An earthed stepper motor stands above the live terminal of a vacuum capacitor. This part carries the motor and insulates it; the coupling turns inside. We build 1,000 a year. Sizes are in mm.

- Below: a live metal ring with a central spigot 32.8 across and 1.5 high, and four M3 threads on a 51 circle.
- Four M5 screw heads, 8.5 across, stand 0.6 above the ring on a 55 circle, at 45° to the M3 threads.
- Above, 76.5 over the ring: a 2 thick bracket with two 3.1 holes 36 apart, which must be centred. The motor on it has four M3 threads in a 31 square, reached from below.
- Screws: M3 x 12, each on a spring lock washer and a washer 6 across, together 1.5 thick.
- Inside: a coupling 18 across; keep 5 clear.
- 15 kV peak in test; 25 of air from live to earthed metal.
- Motor: 0.3 kg, 0.4 N m. Surfaces reach 125 °C.

The part must insulate at 15 kV and stay stiff at 125 °C, which glass-filled PPS does. At 1,000 a year I mould tube, flanges and locating pegs in one piece.

The tube's bore fits the ring's spigot at 33 mm and narrows by 1° of draft to 30.3, still 6 mm clear of the coupling. The mould halves part sideways, and the flanges have 0.6° of draft.

The base is 44.5 mm square with its screws in the corners, so its sides pass the M5 heads with 1 mm to spare. At the top, the motor's square brings the washers to 18.9 mm from the axis, inside the tube's 19.75 radius. Flutes 6.4 mm wide make room for them. They open toward the mould halves and are 18 mm long, enough for a screw 15 mm long with its head.

Screw heads reach 9.7 mm in from each end and stay 57 mm apart. Two 3 mm pegs centre the bracket.

The part in build123d (millimetres):

```python
"""Standoff. Moulded between halves that part at x = 0, over a core from each end."""

from math import sqrt
from build123d import *

CLEAR = {3: 3.4, 4: 4.5, 5: 5.5}
EDGE = 0.3  # the round part of each flange stays this far inside the square's sides
PEG_D = 3
PEG_PITCH = 36
PEG_H = 1.5
STANDOFF_D, STANDOFF_H, STANDOFF_ROOT = 39.5, 76.5, 1.5
STANDOFF_BORE, BORE_DRAFT, DRAFT = 33, 1, 0.6
BASE_W, BASE_CORNER, BASE_CIRCLE, HEAD_CORNER = 44.5, 3, 51, 1
END_T, SCREW_SEAT = 5.5, 5.2  # the flanges at the parting, and under a washer
RELIEF_W, RELIEF_L, HEAD_ROOT = 6.4, 18, 0.8  # flutes that let the NEMA 17 screws in, and the upper root
MOTOR_W = 42
MOTOR_HOLES = 31
UP = (Align.CENTER, Align.CENTER, Align.MIN)
OUTWARD = (Align.MIN, Align.CENTER, Align.MIN)


def rounds(*steps, mode=Mode.ADD):
    """Upright cylinders at each place in hand, each (diameter, from z, to z)."""
    for d, low, high in steps:
        with Locations((0, 0, low)):
            Cylinder(d / 2, high - low, align=UP, mode=mode)


def open_slot(width):
    """A slot that runs outward from each place in hand."""
    Circle(width / 2)
    Rectangle(2 * width, width, align=(Align.MIN, Align.CENTER))


BASE_HOLES = PolarLocations(BASE_CIRCLE / 2, 4, 45).locations
HEAD_HOLES = PolarLocations(MOTOR_HOLES / sqrt(2), 4, 45).locations
PEGS = PolarLocations(PEG_PITCH / 2, 2).locations

with BuildPart() as standoff:
    for z, width, corner in ((0, BASE_W, BASE_CORNER), (STANDOFF_H, MOTOR_W, HEAD_CORNER)):
        with BuildPart() as flange:
            with Locations((0, 0, z - END_T)):
                Box(width / 2, width, 2 * END_T, align=OUTWARD)
            draft(flange.faces().filter_by(Axis.X, reverse=True), Plane.YZ, DRAFT)
            fillet(flange.edges().filter_by(Axis.Z).group_by(Axis.X)[-1], corner)
    mirror(about=Plane.YZ)
    split(bisect_by=Plane.XY)
    split(bisect_by=Plane.XY.offset(STANDOFF_H), keep=Keep.BOTTOM)
    with BuildSketch(Plane.YZ) as wall:
        Rectangle(STANDOFF_D / 2, STANDOFF_H, align=Align.MIN)
        Rectangle(BASE_W / 2 - EDGE, SCREW_SEAT, align=Align.MIN)
        with Locations((0, STANDOFF_H - SCREW_SEAT)):
            Rectangle(MOTOR_W / 2 - EDGE, SCREW_SEAT, align=Align.MIN)
        for z, root in ((SCREW_SEAT, STANDOFF_ROOT), (STANDOFF_H - SCREW_SEAT, HEAD_ROOT)):
            fillet(wall.vertices().sort_by_distance((STANDOFF_D / 2, z))[0], root)
    revolve()
    for z, holes, length in ((SCREW_SEAT, BASE_HOLES, RELIEF_L), (STANDOFF_H - SCREW_SEAT, HEAD_HOLES, -RELIEF_L)):
        with BuildSketch(Plane.XY.offset(z)), Locations([Pos(h.position) * Rot(Z=0 if h.position.X > 0 else 180) for h in holes]):
            open_slot(RELIEF_W)
        extrude(amount=length, mode=Mode.SUBTRACT)
        with Locations((0, 0, z)), Locations(holes):
            Hole(CLEAR[3] / 2, END_T)
    with BuildSketch():
        Circle(STANDOFF_BORE / 2)
    extrude(amount=STANDOFF_H, taper=BORE_DRAFT, mode=Mode.SUBTRACT)
    with Locations(PEGS):
        rounds((PEG_D, STANDOFF_H, STANDOFF_H + PEG_H))

result = standoff.part
```
